This shaft carries torque from a sealed gearmotor to a track pulley in sea water; distances run along its axis from the drive's mounting face, ahead being toward the pulley. The gearmotor's 8 mm shaft ends 21 mm behind, with a 3 mm key, 10 mm long, whose top is 5.2 mm from the axis, inside a 15 mm bore that ends 18 mm behind. Two bearings of 10 mm bore fill the space from 18 to 8 mm behind, lip seals for 9 mm run from 6 mm behind to 2 mm ahead, the pulley (9 mm bore, 39 mm wide, M5 set screw) is centred 24 mm ahead, and an 8 mm bush supports the end from 44 to 49 mm ahead; peak torque is 4.5 N m, the belt pulls sideways with 400 N, and 20 are made yearly.

Sea water and running seals call for stainless steel 316, turned, with the seal land ground. The diameters fall from 14 to 10, 8.98 and 7.98 mm, so the bearings slide on from the pulley end without touching the seal land. The 14 mm shoulder and a circlip groove hold them.

The belt load bends the shaft between the front bearing and the bush: 400 x 34.5 x 22 / 56.5 = 5,400 N mm. At the set screw's flat that gives about 83 MPa, which 316 bears.

The socket is reamed to 8 mm. Its wall is only 3 mm, so the key lies in a slot cut right through it. At peak torque the key's side sees less than 100 MPa. The outer end has an M4 thread for a retaining screw and washer.

CAD program (FreeCAD, mm):

```python
"""Track shaft."""

import math
import FreeCAD as App
import Part
from FreeCAD import Vector

UP = Vector(0, 0, 1)
PITCH = {3: 0.5, 4: 0.7, 5: 0.8, 6: 1, 8: 1.25, 10: 1.5, 11.11: 1.27}  # 11.11 is 7/16-20 UNF
TAP_DRILL = {3: 2.5, 4: 3.3, 5: 4.2, 6: 5, 8: 6.8, 10: 8.5}
PLATE_T = 4
TRACK_GAP = 40
END_PLAY = 0.5
SHAFT_D = 10
BEARING_W = 5
BEARING_Z = -18
SEAL_D = 9
SEAL_Z = -6
CLIP_GROOVE_D, CLIP_T = 9.6, 1  # DIN 471 ring
MOTOR_Z = -34
GEAR_SHAFT_D, MOTOR_SHAFT_L, SOCKET_D, SOCKET_END = 8, 13, 14, -31
KEY_W = 3
KEY_L = 10
KEY_SLOT_FLOOR = 3.5
TRACK_SHAFT_END, TRACK_SHAFT_FLAT = 49.5, 3.8
STUB_D = 8


def turned(run):
    """A round piece about the z axis from a run of (diameter, z), lowest first."""
    low = [(0, run[0][1])] if run[0][0] > 0 else []
    high = [(0, run[-1][1])] if run[-1][0] > 0 else []
    points = [Vector(d / 2, 0, z) for d, z in low + run + high]
    profile = Part.Face(Part.makePolygon(points + [points[0]]))
    return profile.revolve(Vector(0, 0, 0), UP, 360)


def stepped(start, *steps, c=0.5):
    """A run of (diameter, z) through steps of (diameter, end), with a chamfer c on each edge that stands out."""
    run, z = [], start
    for k, (d, end) in enumerate(steps):
        below, above = (d - steps[j][0] if 0 <= j < len(steps) else math.inf for j in (k - 1, k + 1))
        c0, c1 = (min(c, rise / 4) if rise > 0 else 0 for rise in (below, above))
        run += [(d - 2 * c0, z), (d, z + c0)] if c0 else [(d, z)]
        run += [(d, end - c1), (d - 2 * c1, end)] if c1 else [(d, end)]
        z = end
    return run


def drill_point(d):
    return d / 2 / math.tan(math.radians(59))


ROLLER_L = TRACK_GAP - 2 * END_PLAY
BEARING_TOP = BEARING_Z + 2 * BEARING_W
SOCKET_DEPTH = MOTOR_Z + MOTOR_SHAFT_L + 1 - SOCKET_END
LAND_D = SEAL_D - 0.02  # plunge ground; the bearings pass over it untouched
PULLEY_MIDDLE = PLATE_T + TRACK_GAP / 2
TRACK_SHAFT_FLAT_SPAN = (PULLEY_MIDDLE - 5, PULLEY_MIDDLE + 5)

# Socket, bearing seat, seal land and end, each thinner than the last.
shaft = turned(stepped(
    SOCKET_END,
    (SOCKET_D, BEARING_Z),
    (SHAFT_D, SEAL_Z),
    (LAND_D, PULLEY_MIDDLE + ROLLER_L / 2),
    (STUB_D - 0.02, TRACK_SHAFT_END),
))

# Clip groove
groove_w = CLIP_T + 0.1
groove_at = Vector(0, 0, BEARING_TOP)
groove = Part.makeCylinder((SHAFT_D + 1) / 2, groove_w, groove_at).cut(
    Part.makeCylinder(CLIP_GROOVE_D / 2, groove_w, groove_at))
shaft = shaft.cut(groove)

# Flat under the pulley
z0, z1 = TRACK_SHAFT_FLAT_SPAN
shaft = shaft.cut(Part.makeBox(SHAFT_D, SHAFT_D, z1 - z0, Vector(TRACK_SHAFT_FLAT, -SHAFT_D / 2, z0)))

# Key slot, open at the socket's end
x, r = KEY_SLOT_FLOOR, KEY_W / 2
slot_low, slot_top = SOCKET_END - 1, SOCKET_END + KEY_L
a, b = Vector(x, -r, slot_low), Vector(x, r, slot_low)
c, d = Vector(x, r, slot_top), Vector(x, -r, slot_top)
slot = Part.Wire([
    Part.LineSegment(a, b).toShape(),
    Part.LineSegment(b, c).toShape(),
    Part.Arc(c, Vector(x, 0, slot_top + r), d).toShape(),
    Part.LineSegment(d, a).toShape(),
])
shaft = shaft.cut(Part.Face(slot).extrude(Vector(SOCKET_D, 0, 0)))

# Socket for the gear shaft
socket_floor = SOCKET_END + SOCKET_DEPTH
shaft = shaft.cut(turned([
    (GEAR_SHAFT_D, SOCKET_END),
    (GEAR_SHAFT_D, socket_floor),
    (0, socket_floor + drill_point(GEAR_SHAFT_D)),
]))

# Tapped hole in the tip
m, thread = 4, 9
tap_drill = TAP_DRILL[m]
depth = thread + 2.5 * PITCH[m]
shaft = shaft.cut(turned([
    (0, TRACK_SHAFT_END - depth - drill_point(tap_drill)),
    (tap_drill, TRACK_SHAFT_END - depth),
    (tap_drill, TRACK_SHAFT_END - thread),
    (m, TRACK_SHAFT_END - thread),
    (m, TRACK_SHAFT_END),
]))

result = shaft
Part.show(result)
```
